Inside a tabletop wrist exerciser, one plate carries the whole drive; 250 are needed a year. Measure from the box's centre, x forward, z up from the plate's underside.

It lands on a tray with M4 nuts at (-124, -38), (-124, 8), (124, -24) and (124, 38). Below it hang a bearing housing 62 across at (83, 29), with a 42 mm pilot and four M5 on a 53 mm circle, and two sockets 42 across at (-99, 29) and (77, -45), with 24 mm pilots and four M4 on 34 mm. An M5 pillar screw enters at (39.7, 4). A load cell pushes up to 70 N along y at x = -42, z = -21, ending at y = 60.

At the peak torque of 7.6 N m the belt pulls the output with 239 N, 63 mm below z = 0, and the hand with up to 155 N, 109 mm above it; together they tilt the housing with up to 32 N m. A warm motor hangs just below, reaching y = -57, and mustn't be touched. The cover leaves 7.5 mm above z = 0; behind x = 0 its half width is 60 at z = 3 and 64 at z = 0.

One plate with every pilot hole cut in the same laser run keeps output, pillar and sockets in position without machining. I use 3 mm S235, zinc plated.

Flat, a 120 mm width has a second moment of only 120 x 3³ / 12 = 270 mm⁴ and would bend easily between the end screws. A 34 mm flange down each side of the rear part adds 3 x 34³ / 12 = 9,800 mm⁴ apiece about its own middle. The far flange's inner face lies at y = 60, so it also takes the load cell's screw. The near one, at -60, clears the motor by 3 mm.

Both flanges stop at x = 46, because the bearing housing reaches y = 60 and the front socket y = -66. There the plate widens to carry the socket. Just ahead of the flanges it is flat and 108 mm wide, with a section modulus of 108 x 3² / 6 = 162 mm³. Even if it took the whole 32 N m, that would be 198 N/mm², under the 235 at which S235 yields. The bends keep the rear edges inside the cover's narrowing top. An 88 x 64 mm window lets the motor's heat rise.

The model, in OpenSCAD:

```openscad
// Deck. Carries the drive and both sockets; origin on its underside. A flange down each side stiffens it.

$fn = 96;
eps = 0.01;

LINE_Y = 29;  // the forearm, the output and the rear socket lie on this line
PIVOT_X = 83;
PIVOT = [PIVOT_X, LINE_Y];
REAR_SOCKET = [-99, LINE_Y];
FRONT_SOCKET = [77, -45];
SOCKET_D = 42;
SOCKET_PILOT_D = 24;
SOCKET_PCD = 34;
TRAY_X = 136;
TRAY_HALF = 48;
DECK_Z = 94;  // its underside
DECK_T = 3;
DECK_BEND_R = 3;
DECK_HALF = 63;
DECK_FLANGE = 34;
DECK_FLANGE_X = [-112, 46];  // from, to
DECK_WINDOW = [[-22, -6], [88, 64]];  // middle and size: lets the motor's heat rise
WINDOW_CORNER = 10;
DECK_SCREWS = [[-124, -38], [-124, 8], [124, -24], [124, 38]];
HOUSING_PILOT_D = 42;
HOUSING_PCD = 53;
BELT_ANGLE = 210;
PILLAR_FROM_PIVOT = 50;
CELL_X = -42;
CELL_Z = 73;
CLEAR_M4 = 4.5;
CLEAR_M5 = 5.5;
CLEAR_M6 = 6.6;
PLAN_CORNER = 2.5;
FLANGE_CORNER = 5;

function polar(radius, angle, centre = [0, 0]) =
    centre + radius * [cos(angle), sin(angle)];

function bolt_circle(pcd, count, first = 45, centre = [0, 0]) =
    [for (k = [0 : count - 1]) polar(pcd / 2, first + k * 360 / count, centre)];

PILLAR = polar(PILLAR_FROM_PIVOT, BELT_ANGLE, PIVOT);

flat = DECK_HALF - DECK_T - DECK_BEND_R - DECK_T;
front = -FRONT_SOCKET[1] + SOCKET_D / 2 + 2;
rear = DECK_FLANGE_X[0];
nose = DECK_FLANGE_X[1];

module holes(points, d) {
    for (p = points)
        translate(p) circle(d = d);
}

module plan() {
    // inner corners, then outer corners
    offset(r = -PLAN_CORNER) offset(delta = PLAN_CORNER)
        offset(r = PLAN_CORNER) offset(delta = -PLAN_CORNER)
            polygon([
                [-TRAY_X, -TRAY_HALF], [rear - 6, -flat], [nose + 6, -flat], [nose + 6, -front],
                [FRONT_SOCKET[0] + 24, -front], [TRAY_X, -TRAY_HALF],
                [TRAY_X, TRAY_HALF], [PIVOT_X + 30, DECK_HALF - 2], [nose + 6, DECK_HALF - 2],
                [nose + 6, flat], [rear - 6, flat], [-TRAY_X, TRAY_HALF]
            ]);
}

// A block with its two top corners rounded.
module arch(half, bottom, top, radius) {
    hull() {
        for (side = [-1, 1])
            translate([side * (half - radius), top - radius]) circle(radius);
        translate([-half, bottom]) square([2 * half, 1]);
    }
}

// Section across the deck, bent down at both sides.
module section() {
    difference() {
        arch(DECK_HALF, DECK_T - DECK_FLANGE, DECK_T, DECK_BEND_R + DECK_T);
        arch(DECK_HALF - DECK_T, DECK_T - DECK_FLANGE - 1, 0, DECK_BEND_R);
    }
}

// Side view of the flanges, with their lower corners rounded.
module flange_side() {
    hull() {
        for (x = [rear + FLANGE_CORNER, nose - FLANGE_CORNER])
            translate([x, DECK_T - DECK_FLANGE + FLANGE_CORNER]) circle(FLANGE_CORNER);
        translate([rear, 0]) square([nose - rear, DECK_T + 1]);
    }
}

module flanges() {
    intersection() {
        translate([rear - 1, 0, 0]) rotate([90, 0, 90])
            linear_extrude(nose - rear + 2) section();
        rotate([90, 0, 0])
            linear_extrude(2 * DECK_HALF + 2, center = true) flange_side();
    }
}

module openings() {
    translate(PIVOT) {
        circle(HOUSING_PILOT_D / 2 + 0.15);
        holes(bolt_circle(HOUSING_PCD, 4), CLEAR_M5);
    }
    for (socket = [REAR_SOCKET, FRONT_SOCKET])
        translate(socket) {
            circle(SOCKET_PILOT_D / 2 + 0.15);
            holes(bolt_circle(SOCKET_PCD, 4), CLEAR_M4);
        }
    holes([PILLAR], CLEAR_M5);
    holes(DECK_SCREWS, CLEAR_M5);
    translate(DECK_WINDOW[0])
        offset(r = WINDOW_CORNER) offset(delta = -WINDOW_CORNER)
            square(DECK_WINDOW[1], center = true);
}

module deck() {
    difference() {
        union() {
            linear_extrude(DECK_T) plan();
            flanges();
        }
        translate([0, 0, -eps])
            linear_extrude(DECK_T + 2 * eps) openings();
        translate([CELL_X, DECK_HALF + eps, CELL_Z - DECK_Z]) rotate([90, 0, 0])
            cylinder(d = CLEAR_M6, h = DECK_T + 2 * eps);
    }
}

deck();
```
